Inside each end coil of a three-phase, 50 Hz transformer stands a core limb that carries the flux for 15.4 V a turn. The coil's bore is 220 mm wide, with ends of 110 mm radius about centres 70 mm to the front and rear of the limb's axis, flattened at the front to 160 mm from it. Steel tie plates, 80 x 12 mm, lie in front of and behind the limb on 2 mm liners, with their outer faces 155 mm from the axis. At top and bottom the limb turns the flux through a corner into yokes 170 mm high, whose axes are 1210 mm apart and whose sheets will follow the limb's. Wedges within 70 mm of the axis press on its sides in a short circuit; 600 limbs are needed a year.

The limb should fill an oblong bore with as much steel as possible. It is stacked from sheared grain-oriented sheets, 0.27 mm thick, in five widths: 170, 160, 130, 110 and 90 mm.

The tie plates and liners leave 141 mm each way, so the stack is 282 mm deep. A plain 170 x 282 block would have its corners 110.8 mm from the bore's arc centres, where the bore has only 110 mm. With the steps, the farthest corner lies at 95 mm. The last packet, 90 mm wide, still backs the whole tie plate.

The section is 45,660 mm², 97% of it steel: 15.4/(4.44 x 50 x 0.0443) = 1.57 T. The 170 mm packet has flat sides 216 mm deep, on which the side wedges bear.

Both ends are mitred at 45°, so the widest sheets measure 1380 mm on the outer edge and 1040 mm on the inner. The mitres shift by 4 mm at a time over five steps, with two sheets to a step, which lets flux bypass each joint through neighbouring sheets.

CAD program (build123d, mm):

```python
"""Outer limb. It stands on its own axis, with z = 0 on the lower yoke's axis and its long edge toward +x."""

from build123d import *

CHANNEL_H = 140
CHANNEL_B = 55
POST_H = 60
LOWER_Z, UPPER_Z = CHANNEL_B + POST_H + CHANNEL_H / 2, 1395  # heights of the yokes' axes over the floor
YOKE_SPAN = UPPER_Z - LOWER_Z
CORE_STEPS = [(170, 108), (160, 122), (130, 133), (110, 137), (90, 141)]
(CORE_W, MAIN_PACKET_Y), CORE_Y, SHEET_T = CORE_STEPS[0], CORE_STEPS[-1][1], 0.27
CORE_LAPS = (0, 4, 8, -8, -4)
BOOK_T = 12  # the solid shows one step for each book of sheets, the core one for every two sheets
CORE_BOOKS = [(CORE_W, y) for y in range(BOOK_T, MAIN_PACKET_Y + 1, BOOK_T)] + CORE_STEPS[1:]


def outer_limb_sheet(h, lap):
    return [(h, lap - h), (h, lap + YOKE_SPAN + h), (-h, lap + YOKE_SPAN - h), (-h, lap + h)]


sheet = outer_limb_sheet

faces = [0] + [depth for _, depth in CORE_BOOKS]
with BuildPart() as stack:
    for k, (width, depth) in enumerate(CORE_BOOKS):
        with BuildSketch(Plane.XZ.offset(faces[k])):
            Polygon(*sheet(width / 2, CORE_LAPS[k % len(CORE_LAPS)]), align=None)
        extrude(amount=depth - faces[k])
    mirror(about=Plane.XZ)

result = stack.part
```
